- Holds a pump motor in a sealed plastic capsule and takes its 11 W of heat to the pool water outside.
- Datum: the motor's face, z = 0, on the shaft's axis; +z points to the water; positions are (u, v).
- Motor: 13 mm boss, 4.5 mm high; M3 threads 3 mm deep at (±12.5, 0), for 6 mm screws on 0.5 mm washers; 3.17 mm shaft.
- Capsule: bosses at (±17, ±13.5), for 2.9 mm tapping screws, end at z = 3. A 17.8 mm bore opens to the water at z = 14.5.
- Seals: shaft seal 10 mm across and 6 mm long, kept in by a 12 mm washer 1.6 mm thick; O-ring 14 x 2.
- An equipment tray is screwed on at (8.8, ±22.5), with the same 2.9 mm screws.
- Water: 3 m deep, up to 35 °C, chlorinated.
- Need: 40,000 a year.

Heat decides the material. Along the stem, 11 W costs about 10 K in aluminium at 96 W/mK; a plastic near 0.2 W/mK would need thousands. At this volume the part is die-cast in A380 with its screw holes, then turned at the faces and seals, and painted against the pool water.

A 55 mm disc covers all eight screw positions. It is 3 mm thick, so a 6 mm screw on its washer enters the motor by 2.5 mm and doesn't bottom.

The 17.6 mm stem fills the capsule's bore and ends flush with its wet face. Its groove has a 14.6 mm root, which squeezes the O-ring to 1.6 mm, a fifth. Inside, the shaft seal sits against a floor at z = 12.5. The washer behind it has 0.4 mm of play to the motor's boss, so the motor always seats on the disc and passes its heat there. Water at 3 m pushes the stem in with only 7 N.

CAD program (OpenSCAD, mm):

```openscad
// Motor mount. The motor bears on z = 0. The stem holds the shaft seal, and passes the capsule's floor into the water.

$fn = 180;

CLEAR_D = 3.2;
CAPSULE_FRONT_X = -2.5;
MOTOR_X = -17;
MOTOR_BOSS_D = 13;
MOTOR_SCREWS_Y = 12.5;
LIP_SEAL_X = -4.5;
LIP_SEAL_D = 10;
LIP_SEAL_L = 6;
MOUNT_D = 55;
MOUNT_T = 3;
STEM_D = 17.6;
MOUNT_GROOVE_X = -7.4;
MOUNT_GROOVE_W = 2.7;
MOUNT_GROOVE_D = 14.6;
SHAFT_HOLE_D = 4.6;
MOUNT_SCREWS = [for (y = [-17, 17], z = [-13.5, 13.5]) [y, z]];  // u, v
TRAY_SCREWS = [[8.8, -22.5], [8.8, 22.5]];  // u, v
DRAFT = 5;
eps = 0.01;

tip = CAPSULE_FRONT_X - MOTOR_X;
floor = LIP_SEAL_X - MOTOR_X;
groove = MOUNT_GROOVE_X - MOTOR_X;
r = MOUNT_D / 2;
stem = STEM_D / 2;
root = MOUNT_GROOVE_D / 2;
boss = MOTOR_BOSS_D / 2 + 0.05;
seal = LIP_SEAL_D / 2;

// A cored screw hole; it narrows upwards by the draft.
module screw_hole() {
    translate([0, 0, -1])
        cylinder(h = MOUNT_T + 1 + eps,
                 r1 = CLEAR_D / 2 + (MOUNT_T + 1) * tan(DRAFT),
                 r2 = CLEAR_D / 2 - eps * tan(DRAFT));
}

// The cored screw holes. x is v, and y is -u.
module mount_holes() {
    for (p = concat(MOUNT_SCREWS, TRAY_SCREWS))
        translate([p[1], -p[0], 0]) screw_hole();
    for (y = [-MOTOR_SCREWS_Y, MOTOR_SCREWS_Y])
        translate([0, y, 0]) screw_hole();
}

// The flange and stem, from (radius, height) corners.
module body() {
    rotate_extrude()
        polygon([
            [boss + 0.4, 0],
            [r - 0.3, 0],
            [r, 0.3],
            [r, MOUNT_T],
            [stem, MOUNT_T],
            [stem, groove],
            [root, groove],
            [root, groove + MOUNT_GROOVE_W],
            [stem, groove + MOUNT_GROOVE_W],
            [stem, tip - 0.6],
            [stem - 0.35, tip],
            [SHAFT_HOLE_D / 2, tip],
            [SHAFT_HOLE_D / 2, floor],
            [seal, floor],
            [seal, floor - LIP_SEAL_L + 0.4],
            [seal + 0.4, floor - LIP_SEAL_L],
            [boss, floor - LIP_SEAL_L],
            [boss, 0.4]
        ]);
}

difference() {
    body();
    mount_holes();
}
```
